We need 5,000 bodies a year for a ball nut that carries a machine carriage along a 16 mm shaft, with 13.2 kN of axial load at standstill. From the tail face, a 28 mm g6 pilot fills a housing bore up to the seat at 32 mm; the flange beyond is 48 mm across and 40 mm over its flats, takes six M5 screws on a 38 mm circle at 45, 90, 135, 225, 270 and 315 degrees from one flat, and has an M6 grease nipple in its rim, with 50 mm of length available. Balls of 3.175 mm run on a 16.6 mm circle, lead 5 mm right-hand, passing that flat's angle at 21 mm, with 45 degree contact and 0.04 mm of axial play. Ball deflectors 10.3 mm across sit at 25, 18.33 and 11.67 mm, at 108, -12 and -132 degrees; wipers 21.35 mm across and 4.5 mm wide seat at 5.2 and 36.8 mm, each keyed by an M3 set screw at the flat's angle, 1.7 mm outside its seat.

The raceway must be hard and the threads tough, so the body is 20MnCr5: turned from bar, milled, drilled and tapped, then carburised along the raceway and lapped. Pilot and flange face are ground last, with a 1 mm wide relief between them.

The groove is a gothic arch of 1.67 mm arcs and runs out into both wiper seats. It leaves 4.1 mm of wall to the pilot. The 17.2 mm bore clears the shaft by 0.6 mm all round.

Windows of 10.5 mm suit a standard reamer and leave a bonding gap around the deflectors. The wiper seats are 21.5 mm across and 5.2 mm deep, with chamfered mouths.

A 10 mm flange leaves 2 mm on each side of the M6 port and makes the body 42 mm long. The 2 mm grease feed slants 15 degrees, so it passes the wiper seat and opens into the groove.

CAD program (CadQuery, mm):

```python
"""Nut body."""

from math import cos, pi, radians, sin, sqrt
import cadquery as cq

LEAD = 5
BALL_D, BALL_CIRCLE = 3.175, 16.6
ARCH_R, CONTACT, AXIAL_PLAY = 1.67, 45, 0.04  # each of the four flanks gives a quarter of the play
ARCH_OUT = (ARCH_R - BALL_D / 2) * cos(radians(CONTACT))  # a flank's centre lies beyond the ball's
ARCH_SIDE = (ARCH_R - BALL_D / 2) * sin(radians(CONTACT)) - AXIAL_PLAY / 4
ACROSS = cq.Plane((0, 0, 0), (1, 0, 0), (0, -pi * BALL_CIRCLE, -LEAD))  # the arches stand square to the helix
TRACK_R = BALL_CIRCLE / 2
CHAMFER = 0.5
NUT_D, NUT_L = 27.99, 42  # 28 g6
FLANGE_D, FLANGE_T, FLATS = 48, 10, 40
BOLT_D, BOLT_SINK, BOLT_CIRCLE, BOLT_STEP = 5.5, 6, 38, 45
BOLT_ANGLES = [side + k * BOLT_STEP for side in (90, 270) for k in (-1, 0, 1)]
FLANGE_Z = NUT_L - FLANGE_T
RELIEF_D, RELIEF_W = 27, 1
BORE_D = 17.2
SEAT_D, SEAT_CHAMFER = 21.5, 0.3
SEAT_DEPTH, SEAT_R = 5.2, 0.4
SET_D = 3
SET_INSET = 3.5
SET_Z = (SET_INSET, NUT_L - SET_INSET)
PORT_D, PORT_PITCH, PORT_ANGLE = 6, 1, -67.5  # M6 x 1 for a DIN 71412 grease nipple
PORT_THREAD, PORT_DEPTH, FEED_D, FEED_SLANT = 8, 10.5, 2, 15
PORT_Z = NUT_L - FLANGE_T / 2
TRACK_Z = NUT_L // 2  # the groove passes under the flat at +x at mid-length, so one wiper suits both ends
CIRCUITS = 3
WINDOW_D, WINDOW_Z, WINDOW_STEP = 10.5, 25, LEAD * (1 + 1 / CIRCUITS)  # H7; from the window nearest the flange
WINDOW_ANGLE = 360 * (WINDOW_Z - TRACK_Z) / LEAD - 180
WINDOWS = [(WINDOW_Z - k * WINDOW_STEP, WINDOW_ANGLE - k * 360 / CIRCUITS) for k in range(CIRCUITS)]


def coil(section, turns):
    """A section square to the helix, swept along the ball track, which passes +x at z = 0."""
    return section.sweep(cq.Wire.makeHelix(LEAD, LEAD * turns, TRACK_R), isFrenet=True)


def nut_groove():
    """The nut's gothic arch."""
    x = TRACK_R - ARCH_OUT
    half = sqrt(ARCH_R**2 - ARCH_SIDE**2)
    return (
        cq.Workplane(ACROSS)
        .moveTo(x + half, 0)
        .threePointArc((x, ARCH_R - ARCH_SIDE), (x - half, 0))
        .threePointArc((x, ARCH_SIDE - ARCH_R), (x + half, 0))
        .close()
    )


def radial(z, angle, r):
    """A plane r from the nut's axis that faces outward."""
    return cq.Plane(cq.Location((0, 0, z), (0, 0, 1), angle) * cq.Location((r, 0, 0), (0, 1, 0), 90))


def grease_feed():
    """The feed slants from the middle of the port, past the wiper's seat, into the idle groove."""
    return cq.Plane(
        cq.Location((0, 0, 0), (0, 0, 1), PORT_ANGLE)
        * cq.Location(((FLANGE_D - PORT_DEPTH) / 2, 0, PORT_Z), (0, 1, 0), 90 - FEED_SLANT)
    )


turn = coil(nut_groove(), 1).val()
nut = (
    cq.Workplane("XZ")
    .moveTo(BORE_D / 2, SEAT_DEPTH)
    # wiper seat
    .lineTo(SEAT_D / 2 - SEAT_R, SEAT_DEPTH)
    .tangentArcPoint((SEAT_R, -SEAT_R))
    .lineTo(SEAT_D / 2, SEAT_CHAMFER)
    .lineTo(SEAT_D / 2 + SEAT_CHAMFER, 0)
    .lineTo(NUT_D / 2 - CHAMFER, 0)
    .lineTo(NUT_D / 2, CHAMFER)
    # grinding relief
    .lineTo(NUT_D / 2, FLANGE_Z - RELIEF_W)
    .lineTo(RELIEF_D / 2, FLANGE_Z - RELIEF_W)
    .lineTo(RELIEF_D / 2, FLANGE_Z)
    # flange
    .lineTo(FLANGE_D / 2 - CHAMFER, FLANGE_Z)
    .lineTo(FLANGE_D / 2, FLANGE_Z + CHAMFER)
    .lineTo(FLANGE_D / 2, NUT_L - CHAMFER)
    .lineTo(FLANGE_D / 2 - CHAMFER, NUT_L)
    # wiper seat
    .lineTo(SEAT_D / 2 + SEAT_CHAMFER, NUT_L)
    .lineTo(SEAT_D / 2, NUT_L - SEAT_CHAMFER)
    .lineTo(SEAT_D / 2, NUT_L - SEAT_DEPTH + SEAT_R)
    .tangentArcPoint((-SEAT_R, -SEAT_R))
    .lineTo(BORE_D / 2, NUT_L - SEAT_DEPTH)
    .close()
    .revolve(360, (0, 0, 0), (0, 1, 0))
    .intersect(cq.Workplane("XY").box(FLATS, 2 * FLANGE_D, 3 * NUT_L))
)

# bolt holes, countersunk on both sides of the flange
bolts = [(BOLT_CIRCLE / 2 * cos(radians(a)), BOLT_CIRCLE / 2 * sin(radians(a))) for a in BOLT_ANGLES]
for z, up in ((NUT_L, 1), (FLANGE_Z, -1)):
    face = cq.Workplane(cq.Plane((0, 0, z), (1, 0, 0), (0, 0, up)))
    nut = nut.copyWorkplane(face).pushPoints(bolts).cskHole(BOLT_D, BOLT_SINK, 90)

# ball groove
groove = (
    cq.Workplane("XY")
    .pushPoints([(0, 0, z) for z in range(TRACK_Z % LEAD, NUT_L - LEAD, LEAD)])
    .eachpoint(lambda loc: turn.moved(loc))
)
nut = nut.cut(groove)

for z, angle in WINDOWS:
    nut = nut.cut(cq.Workplane(radial(z, angle, 0)).circle(WINDOW_D / 2).extrude(NUT_D / 2 + 1))
for z in SET_Z:
    nut = nut.cut(cq.Workplane(radial(z, 0, 0)).circle(SET_D / 2).extrude(FLATS / 2))
for d, depth in ((PORT_D, PORT_THREAD), (PORT_D - PORT_PITCH, PORT_DEPTH)):
    nut = nut.cut(cq.Workplane(radial(PORT_Z, PORT_ANGLE, FLANGE_D / 2)).circle(d / 2).extrude(-depth))
nut = nut.cut(cq.Workplane(grease_feed()).circle(FEED_D / 2).extrude(-NUT_D / 2))

result = nut
```
